Until the cables are plugged in, both connectors on our motor need covering against dust and knocks. The cap goes on and comes off by hand, without tools, many times.

Measured down from the connector's rim: the outside is a 33 mm thread, which can be 0.3 mm under size, and it runs 11.7 mm down to a groove. The opening is 28.5 mm across, and the pins end 4.5 mm below the rim. A chain keeps the cap with the motor; it ends in a ring of 0.8 mm wire, 7.2 mm across its middle line, which needs an eye on top. Fingers may be oily. Each motor has two, so that's 20,000 a year.

A screwed cap would need a moulded thread and several turns each time. I make it a push-on cap in soft polyethylene, injection moulded, which can stretch over the thread and recover.

Only a band 3 mm high, just under the top, grips. It is 32.4 mm inside, 0.6 mm less than the thread, a stretch of under 2%. On a thread 0.3 mm under size it still has 0.3 mm of grip. Below the band the skirt opens to 33.2 mm, so it slides on easily and guides the cap straight. The skirt reaches 11.5 mm down and covers all but the last 0.2 mm of the thread.

The top is 1.5 mm thick, with a rim 38.2 mm across and 48 small ribs for oily fingers. In its middle stands a lug 4.4 mm high with a 2 mm eye for the chain's ring, formed by a side pin in the mould.

The part in FreeCAD (millimetres):

```python
"""Dust cap. z = 0 on its top; the chain's ring passes through the lug along y."""

import math
import FreeCAD as App
import Part
from FreeCAD import Vector

LEAD_IN = 0.5
DRAFT = 1.5
LIGHT_DRAFT = 1
CORE_DRAFT = 3
SOCKET_D = 33
CAP_RIM_D, CAP_RIM_T, CAP_SKIRT_D, CAP_H, CAP_TOP = 38.2, 2.2, 36.4, 13, 1.5
CAP_GRIP, CAP_GRIP_L, CAP_PLAY = 0.6, 3, 0.2  # a band in the thin skirt stretches over the thread, and still grips one that is 0.3 under size
CAP_RIBS, CAP_RIB_D, CAP_RIB_H = 48, 1.2, 0.15
CAP_LUG_D, CAP_LUG_H, CAP_EYE_D, CAP_EYE_AT = 4.6, 4.4, 2, 2


def lean(height, angle=DRAFT):
    return height * math.tan(math.radians(angle))


def half_section(points):
    """A face through corners (r, z) or (r, z, radius), to be revolved about z."""
    corners = [Vector(p[0], 0, p[1]) for p in points]
    arcs, ends = [], []
    for i, p in enumerate(points):
        corner = corners[i]
        if len(p) == 2:
            arcs.append(None)
            ends.append((corner, corner))
            continue
        radius = p[2]
        back = (corners[i - 1] - corner).normalize()
        ahead = (corners[(i + 1) % len(corners)] - corner).normalize()
        half = back.getAngle(ahead) / 2
        reach = radius / math.tan(half)
        start, end = corner + back * reach, corner + ahead * reach
        middle = corner + (back + ahead).normalize() * (radius / math.sin(half) - radius)
        arcs.append(Part.Arc(start, middle, end).toShape())
        ends.append((start, end))
    edges = []
    for i, arc in enumerate(arcs):
        if arc:
            edges.append(arc)
        edges.append(Part.LineSegment(ends[i][1], ends[(i + 1) % len(ends)][0]).toShape())
    return Part.Face(Part.Wire(edges))


rim, skirt, grip, lug = CAP_RIM_D / 2, CAP_SKIRT_D / 2, (SOCKET_D - CAP_GRIP) / 2, CAP_LUG_D / 2
shell, band = (SOCKET_D + CAP_PLAY) / 2, -CAP_TOP - CAP_GRIP_L
cap = half_section([
    (0, CAP_LUG_H), (lug - lean(CAP_LUG_H, CORE_DRAFT), CAP_LUG_H, 1), (lug, 0, LEAD_IN), (rim, 0), (rim, -CAP_RIM_T), (skirt, -CAP_RIM_T, 0.3), (skirt - lean(CAP_H - CAP_RIM_T, LIGHT_DRAFT), -CAP_H),
    (shell + LEAD_IN, -CAP_H), (shell + 0.1, 0.7 - CAP_H), (shell, band - 1.5), (grip, band), (grip, -CAP_TOP, LEAD_IN), (0, -CAP_TOP)]).revolve(Vector(0, 0, 0), Vector(0, 0, 1), 360)

# starting on -x keeps the seam of each rib inside the rim
rib = Part.makeCylinder(CAP_RIB_D / 2, CAP_RIM_T, Vector(-(rim + CAP_RIB_H - CAP_RIB_D / 2), 0, -CAP_RIM_T))
ribs = [rib.rotated(Vector(0, 0, 0), Vector(0, 0, 1), i * 360 / CAP_RIBS) for i in range(CAP_RIBS)]
cap = cap.fuse(ribs).removeSplitter()

eye = Part.makeCylinder(CAP_EYE_D / 2, 2 * CAP_LUG_D, Vector(0, -CAP_LUG_D, CAP_EYE_AT), Vector(0, 1, 0))
cap = cap.cut(eye)

result = cap
Part.show(result)
```
